Oily steel slugs, up to 80 mm across, fall straight down under a punch press's die and must reach a loose bin in front of the machine. There is no pit.

Positions are from the floor under the punch, with y negative toward the front:
- Slugs leave a hole of 100 diameter in a plate whose underside is at z = 364.
- The front plate fills y = -225 to -265. Its opening is 220 wide, from z = 170 to 330, with 20 mm corner radii.
- The bin can be pushed up to the front plate. Its rim is at z = 155.
- Slugs arrive up to three times a second. None may stay lying or fall beside the path.
- The surface is scraped all day and gets no upkeep.
- Required: 100 a year.

Slope decides whether slugs move. The path may start just under z = 364 behind the hole and must end over a rim at 155, which allows 27 degrees. Its tangent is 0.51, well over the usual 0.2 to 0.3 for oily steel.

That beats friction, but on a smooth floor not the pull of the oil. A slug 10 across and 1 thick weighs 0.006 N, and an oil film 0.01 thick can hold it to smooth sheet with nearly 0.5 N, so small slugs could stay lying. The sheet therefore has a raised pattern on its upper face: round bosses 5 apart, too close for such a slug to lie flat between them. It rests on three. With crowns rounded to 2, the film covers 0.13 mm2 on each instead of 79 under the whole slug, and pulls with 0.0008 N at each. Even at a friction of 0.3, that and the slug's weight hold it back with 0.0023 N, while the slope pulls it down with 0.0027 N. Slugs of 0.6 times that weight or less can still hang on the bosses until others knock them on. Slugs under about 4 across can even lie flat between the bosses. There the film holds them and larger slugs pass over the thin ones, so some of these can stay lying: for them the need isn't met. The bosses may be 1 high at most, because the chute's top end lies only 1.5 under the plate with the hole.

The chute is a channel 218 wide with sides 60 high. At the opening's full 220 there would be no play, and a channel slightly over size wouldn't slide in. The weld closes the 1 mm on each side. It crosses the front plate above the corner radii. At the head the sides taper from 60 to 14 over the last 95, because the plate above would foul them. A 24 mm lip carries the floor on to y = 50, the hole's far edge. The foot ends 85 in front of the plate, 2 above the rim.

I use 2 mm stainless sheet with that pattern: paint would be scraped off and the bare steel would rust. The chute is one laser-cut blank with two bends, the bosses inside.

The part in OpenSCAD (millimetres):

```openscad
// Slug chute, drawn level: y runs up along the chute, and z = 0 is its floor's underside.
// In the press it is tilted by 27 degrees about x, with this origin at y = -265, z = 200.

$fn = 96;
eps = 0.01;

SHEET = 2;  // the bosses on its upper face aren't drawn
SLUG_WINDOW = [-110, 110, 170, 330];
CHUTE_W = 2 * SLUG_WINDOW[1] - 2;  // 1 of play on each side, which the weld closes
CHUTE_H = [60, 14];
CHUTE_Y = [-95, 330];
CHUTE_RUN_OUT = 95;
CHUTE_LIP = 24;

high = CHUTE_H[0];
low = CHUTE_H[1];
head = CHUTE_Y[1];

// A rectangle standing on y = 0, with its bottom corners rounded.
module trough(width, height, radius) {
    hull() {
        for (side = [-1, 1])
            translate([side * (width / 2 - radius), radius])
                circle(radius);
        translate([-width / 2, height - 1])
            square([width, 1]);
    }
}

// Sheet bent into a channel. The inside radius is SHEET.
module channel() {
    translate([0, head, 0])
        rotate([90, 0, 0])
            linear_extrude(head - CHUTE_Y[0])
                difference() {
                    trough(CHUTE_W, high, 2 * SHEET);
                    translate([0, SHEET])
                        trough(CHUTE_W - 2 * SHEET, high, SHEET);
                }
}

module run_out() {
    slope = (high - low) / CHUTE_RUN_OUT;
    translate([-CHUTE_W / 2 - eps, 0, 0])
        rotate([90, 0, 90])
            linear_extrude(CHUTE_W + 2 * eps)
                polygon([
                    [head - CHUTE_RUN_OUT - eps / slope, high + eps],
                    [head + eps, low - eps * slope],
                    [head + eps, high + eps]
                ]);
}

union() {
    difference() {
        channel();
        run_out();  // the sides run out under the plate with the hole
    }
    translate([-(CHUTE_W - 40) / 2, head - 1, 0])
        cube([CHUTE_W - 40, CHUTE_LIP + 1, SHEET]);
}
```
